Single-core power cables carrying up to 1250 A a phase enter a switch cabinet from below through this part, which the installer takes out, drills to suit the site's cables and puts back. It covers a floor opening of 520 x 400 mm and presses on a foam ring, 556 x 436 mm outside, by means of eight M6 screws at 0 and ±288 mm across and 0 and ±228 mm in depth from the opening's centre. It also takes an M20 gland for a control cable and an M6 stud for an earth lead, both anywhere within the opening that leaves the middle free; 300 are needed a year.

Each phase's cables pass through holes of their own. In a steel plate, the alternating field round a single core would heat the metal between the holes. Aluminium is not magnetic, and it is easy to drill on site, so the plate is 3 mm 5052-H32, laser cut and left bare. It weighs about 2.3 kg, light enough to lift out with one hand.

The outline is 600 x 480 mm, which puts 12 mm of metal outside the screw centres. The screw holes are 6.6 mm.

The M20 gland gets a 20.3 mm hole at 220 mm to one side and 100 mm forward. The earth stud is pressed into a 6 mm hole near the opposite corner, 230 mm across and 170 mm back. Both lie inside the floor opening, where nut and stud head have room below, and the middle stays whole for the power cables.

The part in CadQuery (millimetres):

```python
"""Gland plate."""

import cadquery as cq

CLEAR = {3: 3.4, 4: 4.5, 5: 5.5, 6: 6.6, 8: 9, 10: 11, 12: 13.5}
GLAND_W = 600
GLAND_D = 480
GLAND_T = 3
GLAND_STUD = (230, -170)

GLAND_SCREWS = [(a * (GLAND_W / 2 - 12), b * (GLAND_D / 2 - 12)) for a in (1, 0, -1) for b in (1, 0, -1) if a or b]
CONTROL_GLAND = (-220, 100)

plate = (
    cq.Workplane("XY")
    .rect(GLAND_W, GLAND_D)
    .extrude(GLAND_T)
    .edges("|Z")
    .fillet(5)
)
holes = (
    cq.Workplane("XY")
    .pushPoints(GLAND_SCREWS)
    .circle(CLEAR[6] / 2)
    .pushPoints([GLAND_STUD])
    .circle(6 / 2)
    .pushPoints([CONTROL_GLAND])
    .circle(20.3 / 2)  # gland hole M20
    .extrude(GLAND_T)
)

result = plate.cut(holes)
```
